A robot's torso has a fixed front shell and a rear panel that comes off for service. Along both flanks the panel needs six points to be screwed to, 1,200 a year in all.

Datum: a point on the front shell's inner face, 28 mm ahead of the seam; x inward, y to the rear, in mm. The flank leans 3.5° there, opening to the rear. Inside the seam, on both sides of it, lies a backing strip, from y 16 to 40 and up to 6.7 deep in x, over which the panel slides.

The panel's inner face is at y 69, with a clearance hole for an M4 screw at x 40. It may be removed dozens of times. The robot tips if pushed with more than 50 N, so take that as the load on one point, either way along y.

The screw sits 40 mm inward and 69 mm behind the place where the block can hold on, so this is a small cantilever. I print it in ABS, which bonds well to an ABS shell. It lies on its side, so bending runs along the layers and doesn't peel them apart.

A 28 x 24 mm foot, sloped to the flank's 3.5°, is bonded to the front shell. 50 N at 40 mm is 2 N m, or about 0.6 MPa on the glue at the foot's edge.

Behind the foot the block steps in by 7.5 mm, to x 6.7, to pass the backing strip, then runs diagonally to a pad 16 mm wide. The pad stops 0.1 mm short of the panel. A 5 mm hole, 11 deep, takes a brass M4 insert 8 mm long, because a thread in plastic would wear out with repeated service.

CAD program (CadQuery, mm):

```python
"""Seam block. Bonded to the front shell's flank; it reaches past the lap to the back shell, and an insert takes the screw.

The origin is the brief's datum and y points to the rear, but x points outward here, so the screw is at x -40. z = 0 is the middle of the block's 24 mm.
"""

import math
import cadquery as cq

WALL = 3
BOND = 0.1
FILL = 0.2  # under the backing strip; the foot's own glue line is drawn as BOND. On the shells' inner faces, which no tool forms, pieces are set in a jig and bedded in gap-filling adhesive
LAP = 12
LAP_T = 6.5
TORSO_ROWS = [
    (240, 87, -86, 88, 20, 0), (300, 93, -92, 88, 20, 0), (380, 112, -106, 88, 24, 0), (500, 139, -123, 88, 26, 0), (620, 165, -137, 88, 26, 0), (760, 188, -147, 88, 26, 0), (900, 210, -150, 88, 24, 0),
    (970, 218, -149, 88, 22, 0), (1040, 218, -146, 88, 20, 0.3), (1110, 218, -142, 88, 20, 0.7), (1155, 217, -139, 88, 20, 1), (1180, 215, -135, 80, 20, 1), (1196, 211, -129, 66, 20, 1),
    (1204, 168, -118, 52, 20, 1), (1209, 100, -102, 40, 20, 1), (1210, 60, -80, 28, 16, 1)]
SEAM_Y = 44
BACK_Y = TORSO_ROWS[0][3]
SIDE_DRAFT = 3.5
SEAM_BLOCK_T = 24
SEAM_BLOCK_FOOT = 28
SEAM_SCREW_INSET = 40


def facing_back(y, x=0, z=0):
    """A plane on the robot's back: its z points to the rear, its y up."""
    return cq.Plane(origin=(x, y, z), xDir=(-1, 0, 0), normal=(0, 1, 0))


SEAM_BLOCK_Y, SEAM_INSERT_Y = SEAM_Y - LAP - 2 - SEAM_BLOCK_FOOT / 2, BACK_Y - WALL - BOND

foot, reach, x = SEAM_BLOCK_FOOT / 2, SEAM_INSERT_Y - SEAM_BLOCK_Y, -SEAM_SCREW_INSET
rise, clear = foot * math.tan(math.radians(SIDE_DRAFT)), -FILL - LAP_T
block = (
    cq.Workplane("XY")
    .polyline([(-BOND - rise, -foot), (rise - BOND, foot), (clear, foot), (clear, foot + LAP), (x + 8, reach), (x - 8, reach), (x - 8, reach - 16), (-14, -foot)])
    .close()
    .extrude(SEAM_BLOCK_T / 2, both=True)
)
insert_hole = cq.Workplane(facing_back(reach, x)).circle(2.5).extrude(-11)

result = block.cut(insert_hole)
```
